The cap closes the warm end of a displacer in an 87 mm cylinder, passes its 370 N drive force and lets helium into the gauze. Taking the tube's end as zero, the tube has a 77 mm seat to +5 mm, an M76x1.5 thread to +12.5 mm and a perforated plate at +16 mm. Outside the tube come a sliding seal, 84 mm bore, from 0 to −5 mm, pressed outwards by an O-ring of 2 mm cord, and an 8 mm wide wear ring of the same bore. An 11.96 mm rod ends at −4 mm and has a 5.05 mm cross hole at −11 mm. At the end of the stroke a fixed face comes to −18 mm; gas enters from a 10 mm hole in it, on a 57 mm circle. It must come apart for service; 400 a year.

Threads, grooves and a pinned joint in one light piece suggest 6061-T6, turned and then drilled.

The lid is 12 mm thick and ends at −17 mm, 1 mm short of the fixed face. A 5 mm pin crosses it through the rod; in double shear 370 N gives 9 MPa. The pin lies under the wear ring, which keeps it in and slides off for service. The rod's hole is 12.2 mm, so the displacer can shift about 0.1 mm along the pin to centre itself.

Next to the lid is the seal's core, with a groove 81 mm across the floor that squeezes the O-ring by 25%. A second groove seals the cap in the tube.

Four 10 mm inlets on 57 mm feed a shallow 68 mm recess, which spreads gas over the plate. At dead centre a 1 mm gap would choke the 10 mm gas hole to 31 mm². A ring channel 12 mm wide and 2 mm deep keeps it open.

CAD program (CadQuery, mm):

```python
"""Warm cap. Screwed into the tube with a pin spanner in its inlets. The drive pin slips in on the warm side of the seal, under the wear ring."""

import cadquery as cq

BORE = 87
SPIGOT_PLAY = 0.08
GLAND_W = 2.7
GLAND_DEPTH = 1.5
GLAND_LAND = 2
ROD_D = 12
DOWEL_D = 5
ROD_EYE_D = DOWEL_D + 0.05
NOSE_D = 85.8
PACK_D = 74
WARM_LID_T = 12
RING_BORE = 84
SEAL_W = 5
WEAR_W = 8
RING_PLAY = 0.1
WARM_CAP_L, PLENUM_D, PLENUM, INLET_D, INLET_PCD, CHANNEL_W, CHANNEL = 16, 68, 5, 10, 57, 12, 2
CAP_SEAT_D = 77
CAP_THREAD = 76
CAP_THREAD_END = 12.5
WARM_PIN_Z = -SEAL_W - WARM_LID_T / 2
EXPANDER_Z = -(SEAL_W + GLAND_W) / 2
WARM_WEAR_Z = WARM_PIN_Z - WEAR_W / 2


def disc(d, z0, z1):
    return cq.Workplane("XY", origin=(0, 0, z0)).circle(d / 2).extrude(z1 - z0)


def groove(inside, outside, z0, width):
    return cq.Workplane("XY", origin=(0, 0, z0)).circle(outside / 2).circle(inside / 2).extrude(width)


def gland(d, z0, depth=GLAND_DEPTH):
    return groove(d - 2 * depth, d, z0, GLAND_W)


result = (
    disc(NOSE_D, -SEAL_W - WARM_LID_T, -SEAL_W).faces("<Z").edges().chamfer(0.8)
    .union(disc(RING_BORE - 0.3, -SEAL_W, 0))
    .union(disc(CAP_SEAT_D - SPIGOT_PLAY, 0, GLAND_LAND))
    .union(disc(CAP_THREAD, GLAND_LAND, CAP_THREAD_END).faces(">Z").edges().chamfer(0.8))
    .union(disc(PACK_D - 0.3, CAP_THREAD_END, WARM_CAP_L).faces(">Z").edges().chamfer(0.8))
    .cut(groove(RING_BORE, BORE, WARM_WEAR_Z, WEAR_W + RING_PLAY))
    .cut(gland(RING_BORE, EXPANDER_Z))
    .cut(gland(CAP_SEAT_D, GLAND_LAND))
    .cut(disc(PLENUM_D, WARM_CAP_L - PLENUM, WARM_CAP_L))
    .faces(">Z").workplane(origin=(0, 0, 0)).hole(ROD_D + 0.2)
    .cut(groove(INLET_PCD - CHANNEL_W, INLET_PCD + CHANNEL_W, -SEAL_W - WARM_LID_T, CHANNEL))  # keeps the gas drilling open at the warm dead centre
    .faces(">Z").workplane(origin=(0, 0, 0)).polarArray(INLET_PCD / 2, 210, 360, 4).hole(INLET_D)
    .cut(cq.Workplane("YZ", origin=(0, 0, WARM_PIN_Z)).circle(ROD_EYE_D / 2).extrude(NOSE_D, both=True))
)
```
